Safety light curtains stand on 55 mm square steel posts in front of a machine where people carry 6 m bars, and each needs protection from knocks without hiding its beam, which leaves straight away from the post. A curtain is 32 wide, 44 deep and reaches from 570 to 1,645 above the floor, with flat end tabs to 545 and 1,670 that take M5 screws into the post at 556 and 1,659; its cable leaves at the bottom. The machine builder needs 100 of these guards a year.

A bar carried past will hit the curtain from the side, so the sides need cover and the front must stay open. That makes a U channel, bent from 2 mm DC01 and powder coated yellow, with its web between curtain and post.

The curtain's own two screws pass through the web, so the guard adds no fasteners. Inside it is 48 wide, which leaves 8 each side for a flange to give before it touches the curtain. The flanges are 48 deep and end 2 in front of the curtain's face: enough to catch a bar first, and too little to shade the beam.

It runs from 475 to 1,680. The top covers the upper tab, and the extra 95 below the curtain protects the cable where it comes out. At 100 a year, laser and press brake need no tooling.

The model, in FreeCAD:

```python
"""Barrier guard."""

import FreeCAD as App
import Part
from FreeCAD import Vector

RIGHT = Vector(1, 0, 0)
CLEARANCE = {3: 3.2, 4: 4.5, 5: 5.5, 6: 6.6, 8: 9, 10: 11, 12: 13.5, 20: 22}
SHEET = 2

POST = 55
GUARD, GUARD_Z, LIGHT_Z = (48, 52), (475, 1680), (570, 1645)
LIGHT_SCREWS = [Vector(POST / 2 + SHEET + 3, 0, z) for z in (LIGHT_Z[0] - 14, LIGHT_Z[1] + 14)]


def block(x, half, radius):
    """A block from x to the lip, with its two upright edges at x rounded."""
    height = GUARD_Z[1] - GUARD_Z[0]
    box = Part.makeBox(lip - x, 2 * half, height, Vector(x, -half, GUARD_Z[0]))
    edges = [e for e in box.Edges
             if abs(e.CenterOfMass.x - x) < 1e-6 and abs(e.Length - height) < 1e-6]
    return box.makeFillet(radius, edges)


back, lip, half = POST / 2, POST / 2 + GUARD[0], GUARD[1] / 2
guard = block(back, half, 2 + SHEET).cut(block(back + SHEET, half - SHEET, 2))

# Clearance holes
for spot in LIGHT_SCREWS:
    grip = SHEET + 3
    guard = guard.cut(Part.makeCylinder(CLEARANCE[5] / 2, grip, spot - RIGHT * grip, RIGHT))

result = guard
Part.show(result)
```
